The elbow of a waiter robot's arm needs a cover that fills the joint, hides its steel and lets cables through. It carries no load. Dimensions are from the elbow's axis.

- Two cheeks, 62.48 mm apart, enclose it; their ends have a 50 mm radius.
- A steel core 6.35 mm thick lies midway between them: a disc of 60 mm, with a tail 47 mm high behind it and a tongue running forward from 4 to 26 mm above the axis. It is fitted from behind.
- A 38.1 mm spacer on each side of the core goes in sideways.
- The cover turns with the core, 10 degrees each way. The upper arm's shell ends above the axis, its inside 47 mm away.
- The hand's wrist, 54 mm across and centred 5 mm up, begins 80.3 mm ahead.
- Up to two leads pass forward to the wrist, 8 mm below the axis, with plugs of 12.4 x 5.75 mm on them.
- It is in full view. Make 120 a year.

Slots, bores and a faceted outside in one piece, without load and at 120 a year, suit printing. I choose ABS, sanded and painted.

The back is round with a 44 mm radius, 3 mm inside the arm's shell. The nose's raised step starts 13 mm ahead of the axis, so at 10 degrees it still clears the shell's end by about 4 mm. The width is 61.68 mm, or 0.4 mm free at each cheek.

A 20 mm wide room, open behind, admits the core, and its tongue leaves through a slot with 0.3 mm all round. The spacers' bore is 39.3 mm, generous because it prints on support. The cable way is 14 mm, since a plug measures 13.7 mm across its corners.

It prints standing on its flat nose. Ring-shaped pockets 18 mm deep in both sides save plastic, and the cheeks hide them.

CAD program (CadQuery, mm):

```python
"""Knuckle. The faceted forearm cover; the core comes in from behind, the spacers from the sides. The elbow's axis is z; y points up and -x ahead."""

import cadquery as cq

PLATE = 4.76
SLAB = 6.35
ARM_W = 72
ARM_GAP = ARM_W - 2 * PLATE
KNUCKLE_R, KNUCKLE_W, KNUCKLE_ROOM = 44, ARM_GAP - 0.8, 20
KNUCKLE_NOSE = ((-11, 40), (-13, 51), (-56, 46), (-80, 32), (-80, -24), (-62, -36), (-14, -41))
SPACER_D = 38.1
CORE_R = 30
TONGUE = (4, 26)
FIT = 0.3
KNUCKLE_POCKET = (24, 40, 18)
CABLE_WAY = 14
WRIST_WAY_Z = -8
SIDES = (1, -1)


nose = cq.Workplane("XY").polyline(KNUCKLE_NOSE).close().extrude(KNUCKLE_W / 2, both=True)
knuckle = (
    cq.Workplane("XY")
    .circle(KNUCKLE_R)
    .extrude(KNUCKLE_W / 2, both=True)
    .union(nose)
    .faces(">Z")
    .workplane(origin=(0, 0, 0))
    .hole(SPACER_D + 4 * FIT)  # wide, for it is printed on support
)

room = (
    cq.Workplane("XY")
    .box(120, 2 * CORE_R + 2, KNUCKLE_ROOM, centered=(False, True, True))
    .translate((-CORE_R - 20, 0, 0))
)
tongue_way = (
    cq.Workplane("YZ")
    .center(sum(TONGUE) / 2, 0)
    .rect(TONGUE[1] - TONGUE[0] + 2 * FIT, SLAB + 2 * FIT)
    .extrude(-100)
)
cable_way = cq.Workplane("YZ").center(WRIST_WAY_Z, 0).circle(CABLE_WAY / 2).extrude(-100)
knuckle = knuckle.cut(room).cut(tongue_way).cut(cable_way)

for s in SIDES:
    pocket = (
        cq.Workplane("XY")
        .workplane(offset=s * KNUCKLE_W / 2)
        .circle(KNUCKLE_POCKET[1])
        .circle(KNUCKLE_POCKET[0])
        .extrude(-s * KNUCKLE_POCKET[2])
    )
    knuckle = knuckle.cut(pocket)

result = knuckle
```
